We need the upright that carries the rear end of a lifting rail on a tracked mower. Measure from the ground under the middle wheels, y forward, z up.

The rail is a 30 mm square tube centred at x = 290, bowed to an outer radius of 780 about y = -80, z = -193. Its end can be cut to suit your joint. The corner's rear face lies at y = -335. Your foot stands at z = 330, across the seam between a rear cross tube (behind y = -317) and the frame's top flange (ahead of it). At x = 305 the flange bends down into the frame's side, with an outer radius of 8.

Keep inboard of x = 274 free for a cable, and stay inside x = 312, where the track runs. Lifting puts 755 N of pull on the post and up to 78 N m on the corner, in side view. It lives outdoors, in wet grass. 800 a year.

The post takes pull and bending in one plane, and must meet a 30 mm tube at a corner. I use the same section, 30 square with a 2 mm wall, in S235, so the walls line up and weld all round.

At z = 544 on the rear face and z = 522 on the front face, the rail's outer and inner curves cross the post. Joining those points gives a mitre of 35.9 degrees. The post is therefore 214 mm long at the rear and 192 at the front. A square-cut top would leave an open wedge to fill with weld.

Bending gives 78,000 / 1,865 = 42 MPa, and the pull adds 755 / 217 = 3.5, against a yield of 235. Of the foot, 18 mm rests on the cross tube and 12 on the flange, so it ties both. Over those 12 mm the post's outer wall stands above the flange's bend. A square foot would leave a gap of 2.7 mm at the wall's inside and 8 at its outside, wider at its root than the 2 mm wall is thick, and water could get in. So the foot has a lip there, 2.5 mm deep, whose front follows the bend. Under the outer wall it leaves 0.2 mm at the inside and 5.5 at the outside. That groove takes 3.7 mm² of weld, where a fillet with a 2 mm throat has 4, so one run fills it. The lip starts 1 mm ahead of the seam, to clear the cross tube, and the same run closes that slit. A tube laser with a tilting head cuts both ends, with no drilling. The lip makes the post handed: this is the right one, and the left is its mirror image, so the 800 are 400 of each. Bare S235 would rust in wet grass, so the post is painted once it is welded in. The model is the post before welding, without weld or paint.

CAD program (CadQuery, mm):

```python
"""Right rear post; the left one is its mirror image. Its origin is the middle of its foot, which stands at x = 290, y = -320, z = 330 on the mower."""

import math
import cadquery as cq

FRAME_TOP = 330
RAIL, RAIL_WALL, RAIL_EDGE, RAIL_R, RAIL_Y, RAIL_TOP = 30, 2, 3, 780, -80, 587
RAIL_Z = RAIL_TOP - RAIL_R
TAIL_Y = -335
SEAM_Y, BEND_R = -317, 8  # where the frame's flange begins, and the outer radius of its bend
LIP_H, LIP_GAP = 2.5, 1  # the foot's lip over that bend, and its play at the seam


def sin(a):
    return math.sin(math.radians(a))


def cos(a):
    return math.cos(math.radians(a))


def bow(y, r):
    """Height at y of the circle of radius r about the rails' centre."""
    return RAIL_Z + math.sqrt(r * r - (y - RAIL_Y) ** 2)


def square_tube(plane, size, length):
    outside = plane.rect(size, size).extrude(length).edges("|Z").fillet(RAIL_EDGE)
    bore = size - 2 * RAIL_WALL
    inside = plane.rect(bore, bore).extrude(length).edges("|Z").fillet(RAIL_EDGE - RAIL_WALL)
    return outside.cut(inside)


def mitre(y, inward):
    """The outer and inner corner of the mitre between the rail and the post whose outer face lies at y."""
    return (y, bow(y, RAIL_R)), (y + inward * RAIL, bow(y + inward * RAIL, RAIL_R - RAIL))


def mitre_angle(y, inward):
    outer, inner = mitre(y, inward)
    return math.degrees(math.atan2(outer[1] - inner[1], RAIL))


def post_length(y, inward, foot):
    return sum(z for _, z in mitre(y, inward)) / 2 - foot


y = TAIL_Y
inward = 1
foot = FRAME_TOP

length = post_length(y, inward, foot)
tube = square_tube(cq.Workplane("XY", origin=(0, 0, -LIP_H)), RAIL, LIP_H + length + RAIL)

angle = mitre_angle(y, inward)
mitre_plane = cq.Plane(origin=(0, 0, length), xDir=(1, 0, 0), normal=(0, inward * sin(angle), cos(angle)))
tube = tube.cut(cq.Workplane(mitre_plane).rect(4 * RAIL, 4 * RAIL).extrude(4 * RAIL))

lip_y = SEAM_Y + LIP_GAP - TAIL_Y - RAIL / 2
cross_tube = cq.Workplane("XY", origin=(0, lip_y - 2 * RAIL, -RAIL)).box(
    2 * RAIL, 2 * RAIL, RAIL, centered=(True, False, False)
)
tube = tube.cut(cross_tube)  # square over the cross tube

flange = (
    cq.Workplane("XZ", origin=(0, lip_y, 0))
    .center(-RAIL / 2, -RAIL / 2)
    .rect(2 * RAIL, RAIL)
    .extrude(-RAIL)
    .edges("|Y and >X and >Z")
    .fillet(BEND_R)
)
tube = tube.cut(flange)  # leaves the lip over the flange's bend

result = tube
```
